- Closes the gear room of a small IP67 steering servo and hangs it in a model car. 20,000 a year.
- Datum: seam below, z = 0; case centre; +x towards output.
- Case below: 40.8 x 20.2 mm. Seal inboard of four 2 mm thread-forming screws at (±18.2, ±7.9), reaching z 4.8. Locating holes 2.00 mm at (4.45, ±7.55).
- Output at x 10.4: bearing 6 x 10 x 2.5 from z 8.6, loaded 134 N; above it, O-ring 6 x 0.8 on a 5.99 mm shaft.
- Gear-pin bushes, 3.6 mm, at x -0.35 and -9.35, seated z 8.65 to 9.65.
- Gears, mm across: 16.7 at x 10.4, up to z 6; 15.4 at x -0.35, up to z 1.2, then 14.1 up to z 8.2; 14.8 at x -9.35, up to z 2.6, then 10 up to z 6 and 5.5 up to z 8.2.
- Output lug, 2 mm wide, radius 7.6, z 6 to 8.2: stop it ±90° from +x at 0.9 N m.
- Chassis: M3 screws in 5 mm grommets at 48.8 x 10, supports at z 1.8; plate at z 11.3 with 15 mm hole over output. Horn from z 12.9.

Ears, bearing seat, stops and seal all meet in this piece, so one moulding in PA6-GF30 does the work of several. The mould parts at the ears' underside, and the outer walls draft 0.6° both ways from there.

The ears are 2.1 mm thick, with a 1 mm rib running out along each. Their holes are open-ended, so the rubber grommets slide in.

Two pegs, 2.04 mm across, stand tight in the locating holes and line up bearing and bushes with the gears below. The bearing's bore is 9.96 mm and the bushes' 3.56 mm, both light presses. Above the bearing, a 7.25 mm bore squeezes the O-ring by about 21%.

Two posts, 2.5 mm thick, meet the lug over 2.4 x 1.8 mm. At 0.9 N m that is 33 MPa. The screws form their threads in 1.7 mm pilot holes. The roof, with its low arc ribs, ends at z 10.8 and leaves 0.5 mm under the plate.

CAD program (CadQuery, mm):

```python
"""Top cover. Here z = 0 is the underside of the whole case: the seam, the brief's z = 0, lies at COVER_Z."""

import math
import cadquery as cq

LENGTH, WIDTH, HEIGHT, CORNER_R = 40.8, 20.2, 25.4, 1.5
COVER_Z = 14.8
WALL = 1.5
ROOF_WALL = 1.1
DRAFT = 0.6
LEAD_IN, EDGE_BREAK = 0.3, 0.15
SCREW_X, SCREW_Y, SCREW_HOLE, SCREW_PILOT = 18.2, 7.9, 2.2, 1.7
ROOM_L, ROOM_W, ROOM_FILLET = LENGTH - 2 * WALL, WIDTH - 2 * WALL, 2.2
LUG = 5.1
PEG_X, PEG_Y, PEG_D, PEG_L = 4.45, 7.55, 2, 2.4  # two pegs of the top cover stand tight in reamed holes of the deck
PINION_1, WHEEL_2 = (0.3, 12, 0.3, 0.015), (0.3, 48, -0.3, 0.015)
PINION_3, OUTPUT_WHEEL = (0.5, 11, 0.35, 0.01), (0.5, 32, -0.35, 0.02)
FACE_1, FACE_2, FACE_3, FACE_4 = 1.0, 1.0, 1.8, 3.0
GEAR_GAP, END_PLAY = 0.4, 0.15  # a gear that lifts to its thrust face still clears its neighbours by 0.25
OUTPUT_X = 10.4
CENTRE_X = OUTPUT_X - PINION_3[0] * (PINION_3[1] + OUTPUT_WHEEL[1]) / 2
MOTOR_X = CENTRE_X - PINION_1[0] * (PINION_1[1] + WHEEL_2[1]) / 2
BUSH_D, BUSH_SEAT_H, BUSH_PROUD, BUSH_BOSS_D = 3.6, 1.0, 0.2, 5.8  # the bushes stand proud of their bosses, as thrust faces
PLASTIC_PRESS = 0.04
LEVEL_1 = COVER_Z + 0.2
LEVEL_2 = LEVEL_1 + FACE_1 + GEAR_GAP
LEVEL_4 = LEVEL_2 + FACE_2 + GEAR_GAP  # the output wheel lies under wheel 3
LEVEL_3 = LEVEL_4 + FACE_4 + GEAR_GAP
GEARS_TOP = LEVEL_3 + FACE_3
THRUST_H = 0.1
BUSH_Z = GEARS_TOP + THRUST_H + END_PLAY + BUSH_PROUD
UPPER_BEARING = (6, 10, 2.5)
UPPER_BEARING_Z = GEARS_TOP + GEAR_GAP
BEARING_RELIEF = 0.2
UPPER_RELIEF_D = 8.9
HOUSING_D = 12.2
WHEEL_ROOM_D = 17.4  # the top cover's walls are eased round the output wheel
SEAL_BORE = 7.25
SEAL_H = 0.95
SHAFT_HOLE = 6.3
STOP_W = 2.0
STOP_POST_T = 2.5
EAR_Z, EAR_T, EAR_SPAN, EAR_W, EAR_R = 16.6, 2.1, 54, 19.1, 1.5
MOUNT_X, MOUNT_Y, MOUNT_D, MOUNT_MOUTH = 48.8, 10, 5.0, 3.6  # standard servo mount: four rubber grommets at 48 to 49.5 x 10
RIB_T, RIB_TIP_Z, RIB_BLEND = 1.0, 19.9, 0.3
WALL_TOP = 20.3
STEPS = ((0.35, 0.2, 21.4), (0.7, 0.6, 22.3))  # the two steps round the shoulder: inset at the ends and at the sides, top
SHOULDER_Z = STEPS[-1][2]
STEP_BLEND, BOSS_BLEND = 0.15, 0.3
ROOF_HALF, ROOF_LEAN = 9.25, 6  # half width at its foot, lean of its flanks
SLOPE_FOOT_X, SLOPE_TOP_X, FACET_Y, FACET_END_X = -16.8, -13.1, 7.8, 1.0
BOSS_D, BOSS_TOP, NECK_D, NECK_TOP, NECK_LEAN = 13.2, 26.3, 11.2, 27.4, 15  # under the horn
ARC_R, ARC_PITCH, ARC_W, ARC_H, ARC_Y = 7.8, 1.5, 0.7, 0.2, 6.5
ARC_GAPS = (2.2, 2.1, 2.0, 0, 4.2)  # half the gap in the middle of each arc
LABEL_X, LABEL_L, LABEL_W, LABEL_R, LABEL_T, LABEL_MARGIN = -7.4, 7.9, 13.4, 0.8, 0.1, 0.2
RELIEF_H = 1.6
CASE_SCREW_L = 18
SIDES = (-1, 1)
CORNERS = [(sx * SCREW_X, sy * SCREW_Y) for sx in SIDES for sy in SIDES]
PEGS = [(PEG_X, side * PEG_Y) for side in SIDES]


def level(z, x=0):
    return cq.Workplane("XY", origin=(x, 0, z))


def rounded_rect(length, width, radius):
    return cq.Sketch().rect(length, width).vertices().fillet(radius).reset()


def room_outline(lug, inset=0.0):
    """The inside of the case, its corners cut off by the screw lugs."""
    return (
        cq.Sketch()
        .rect(ROOM_L - 2 * inset, ROOM_W - 2 * inset)
        .vertices()
        .chamfer(lug - inset * (2 - math.sqrt(2)))
        .reset()
        .vertices()
        .fillet(ROOM_FILLET - inset)
        .reset()
    )


def roof_block(inset, z_from):
    """The raised roof: round behind the output, with leaning flanks, a front slope and a facet at each front corner."""
    lean, rise = math.tan(math.radians(ROOF_LEAN)), HEIGHT - SHOULDER_Z
    half, top_half = ROOF_HALF - inset + (SHOULDER_Z - z_from) * lean, ROOF_HALF - rise * lean
    roof = (
        level(z_from, OUTPUT_X - LENGTH / 2)
        .slot2D(LENGTH + 2 * half, 2 * half)
        .extrude(HEIGHT - inset - z_from, taper=ROOF_LEAN)
    )
    planes = [cq.Plane((SLOPE_FOOT_X, 0, SHOULDER_Z), normal=(-rise, 0, SLOPE_TOP_X - SLOPE_FOOT_X))]
    for side in SIDES:
        foot = cq.Vector(SLOPE_FOOT_X, side * (ROOF_HALF - 0.1), SHOULDER_Z)
        corner = cq.Vector(SLOPE_TOP_X, side * FACET_Y, HEIGHT)
        end = cq.Vector(FACET_END_X, side * top_half, HEIGHT)
        planes.append(cq.Plane(foot, normal=(end - foot).cross(corner - foot).multiply(-side)))
    for plane in planes:
        roof = roof.cut(cq.Workplane(plane).workplane(offset=-inset).rect(4 * LENGTH, 4 * LENGTH).extrude(LENGTH))
    return roof


def arcs_outline():
    def at(radius, angle, ahead=0.0):
        return (
            radius * math.cos(angle) - ahead * math.sin(angle),
            radius * math.sin(angle) + ahead * math.cos(angle),
        )

    arcs = level(HEIGHT, OUTPUT_X)
    for k, gap in enumerate(ARC_GAPS):
        middle = ARC_R + k * ARC_PITCH - ARC_W / 2
        inner, outer = math.asin(gap / middle), math.asin(ARC_Y / middle)
        for start, end in ((-outer, -inner), (inner, outer)) if gap else ((-outer, outer),):
            a, b = math.pi + start, math.pi + end
            r_in, r_out = middle - ARC_W / 2, middle + ARC_W / 2
            arcs = (
                arcs.moveTo(*at(r_out, a))
                .threePointArc(at(r_out, (a + b) / 2), at(r_out, b))
                .threePointArc(at(middle, b, ARC_W / 2), at(r_in, b))
                .threePointArc(at(r_in, (a + b) / 2), at(r_in, a))
                .threePointArc(at(middle, a, -ARC_W / 2), at(r_out, a))
                .close()
            )
    return arcs


def ears():
    """Both ears as one plate, each with two open-ended holes."""
    top = level(EAR_Z + EAR_T)
    plate = (
        level(EAR_Z)
        .placeSketch(rounded_rect(EAR_SPAN, EAR_W, EAR_R))
        .extrude(EAR_T, taper=DRAFT)
        .cut(top.rarray(MOUNT_X, MOUNT_Y, 2, 2).circle(MOUNT_D / 2).extrude(-EAR_T, taper=DRAFT))
        .cut(
            level(EAR_Z + EAR_T)
            .rarray(EAR_SPAN, MOUNT_Y, 2, 2)
            .rect(EAR_SPAN - MOUNT_X, MOUNT_MOUTH)
            .extrude(-EAR_T, taper=DRAFT)
        )
    )
    return (
        plate.edges()
        .filter(
            lambda e: e.BoundingBox().zlen > EAR_T / 2
            and abs(e.Center().x) > EAR_SPAN / 2 - 0.1
            and abs(e.Center().y) < (MOUNT_Y + MOUNT_D) / 2
        )
        .fillet(0.4)
    )


def gear_room():
    """What the top cover's core leaves open for the gears."""
    room = level(COVER_Z).placeSketch(room_outline(LUG)).extrude(LEVEL_3 - COVER_Z, taper=DRAFT)
    room = room.union(level(COVER_Z, OUTPUT_X).circle(WHEEL_ROOM_D / 2).extrude(LEVEL_3 - COVER_Z, taper=DRAFT))
    # the room in the roof stops short of the lugs
    room = room.union(
        roof_block(ROOF_WALL, LEVEL_3).intersect(
            level(LEVEL_3).placeSketch(room_outline(LUG, 0.15)).extrude(HEIGHT - LEVEL_3, taper=DRAFT)
        )
    )
    # bosses for the upper bearing and the two pin bushes
    room = room.cut(
        level(UPPER_BEARING_Z, OUTPUT_X).circle(HOUSING_D / 2).extrude(HEIGHT - UPPER_BEARING_Z, taper=-1)
    )
    room = room.cut(
        level(BUSH_Z)
        .pushPoints([(CENTRE_X, 0), (MOTOR_X, 0)])
        .circle(BUSH_BOSS_D / 2)
        .extrude(HEIGHT - BUSH_Z, taper=-1)
    )
    # the two posts that the stop lug meets
    posts = cq.Sketch().rect(STOP_POST_T, WIDTH).rect(STOP_POST_T, UPPER_BEARING[1] + 0.4, mode="s")
    room = room.cut(
        level(LEVEL_3, OUTPUT_X - (STOP_W + STOP_POST_T) / 2).placeSketch(posts).extrude(HEIGHT - LEVEL_3)
    )
    # a pillar on each wall, between the wheels, carries a peg
    pillar_w = PEG_D + 2 * PLASTIC_PRESS
    room = room.cut(
        level(COVER_Z)
        .pushPoints([(x, y + math.copysign(WALL, y)) for x, y in PEGS])
        .slot2D(2 * WALL + pillar_w, pillar_w, 90)
        .extrude(HEIGHT - COVER_Z, taper=-0.5)
    )
    relief_z = UPPER_BEARING_Z + UPPER_BEARING[2]
    for d, foot, h in (
        (UPPER_BEARING[1] - PLASTIC_PRESS, UPPER_BEARING_Z, UPPER_BEARING[2]),
        (UPPER_RELIEF_D, relief_z, BEARING_RELIEF),
        (SEAL_BORE, relief_z, SEAL_H),
        (SHAFT_HOLE, relief_z, NECK_TOP - relief_z),
    ):
        room = room.union(level(foot, OUTPUT_X).circle(d / 2).extrude(h))
    room = room.union(
        cq.Workplane(
            obj=cq.Solid.makeCone(
                UPPER_BEARING[1] / 2 + 0.15,
                UPPER_BEARING[1] / 2 - 0.05,
                0.35,
                cq.Vector(OUTPUT_X, 0, UPPER_BEARING_Z),
            )
        )
    )
    for x in (CENTRE_X, MOTOR_X):
        lead_in = cq.Solid.makeCone(
            BUSH_D / 2 + EDGE_BREAK, BUSH_D / 2 - EDGE_BREAK, LEAD_IN, cq.Vector(x, 0, BUSH_Z)
        )
        room = room.union(level(BUSH_Z, x).circle((BUSH_D - PLASTIC_PRESS) / 2).extrude(BUSH_SEAT_H))
        room = room.union(cq.Workplane(obj=lead_in))
    return room


def cover_walls():
    """Drafted both ways from the ears' underside, and stepped in at the shoulder."""
    plan = rounded_rect(LENGTH, WIDTH, CORNER_R)
    walls = (
        level(EAR_Z)
        .placeSketch(plan)
        .extrude(WALL_TOP - EAR_Z, taper=DRAFT)
        .union(level(EAR_Z).placeSketch(plan).extrude(COVER_Z - EAR_Z, taper=DRAFT))
        .edges(">Z")
        .fillet(STEP_BLEND)
    )
    foot = WALL_TOP
    for at_ends, at_sides, top in STEPS:
        step = (
            level(foot - STEP_BLEND)
            .placeSketch(rounded_rect(LENGTH - 2 * at_ends, WIDTH - 2 * at_sides, CORNER_R - at_sides / 2))
            .extrude(top - foot + STEP_BLEND, taper=2)
        )
        walls = walls.union(step).edges(">Z").fillet(STEP_BLEND)
        foot = top
    return walls


# the rib along both ears
cover = (
    level(EAR_Z + EAR_T / 2)
    .rect(EAR_SPAN - 0.1, RIB_T)
    .extrude(SHOULDER_Z - EAR_Z - EAR_T / 2, taper=DRAFT)
)
for side in SIDES:
    cover = cover.cut(
        cq.Workplane("XZ")
        .polyline(
            [
                (side * (LENGTH / 2 - STEPS[-1][0] - 0.1), SHOULDER_Z),
                (side * EAR_SPAN / 2, RIB_TIP_Z),
                (side * EAR_SPAN / 2, SHOULDER_Z),
            ]
        )
        .close()
        .extrude(RIB_T, both=True)
    )
cover = cover.union(cover_walls()).union(ears())
cover = (
    cover.edges("|X")
    .edges(
        cq.selectors.BoxSelector(
            (-EAR_SPAN / 2, -RIB_T, EAR_Z + EAR_T - 0.01), (EAR_SPAN / 2, RIB_T, EAR_Z + EAR_T + 0.01)
        )
    )
    .fillet(RIB_BLEND)
)
cover = cover.union(roof_block(0, SHOULDER_Z))

# output boss, arcs and label recess
for d, foot, top, lean in ((BOSS_D, HEIGHT, BOSS_TOP, 3), (NECK_D, BOSS_TOP, NECK_TOP, NECK_LEAN)):
    boss = level(foot, OUTPUT_X).circle(d / 2).extrude(top - foot, taper=lean)
    cover = cover.union(boss).edges(">Z").fillet(BOSS_BLEND)
cover = cover.union(arcs_outline().extrude(ARC_H))
cover = cover.cut(
    level(HEIGHT, LABEL_X)
    .placeSketch(rounded_rect(LABEL_L + 2 * LABEL_MARGIN, LABEL_W + 2 * LABEL_MARGIN, LABEL_R + LABEL_MARGIN))
    .extrude(-LABEL_T)
)

# inside
cover = cover.cut(gear_room())
cover = cover.union(level(COVER_Z).pushPoints(PEGS).circle((PEG_D + PLASTIC_PRESS) / 2).extrude(-PEG_L))
cover = cover.edges("<Z").chamfer(LEAD_IN)
cover = cover.cut(
    level(COVER_Z)
    .pushPoints(CORNERS)
    .circle(SCREW_PILOT / 2)
    .extrude(RELIEF_H + CASE_SCREW_L + 0.6 - COVER_Z, taper=0.5)
)
for x, y in CORNERS:
    mouth = cq.Solid.makeCone(SCREW_HOLE / 2, SCREW_HOLE / 2 - LEAD_IN, LEAD_IN, cq.Vector(x, y, COVER_Z))
    cover = cover.cut(cq.Workplane(obj=mouth))

result = cover
```
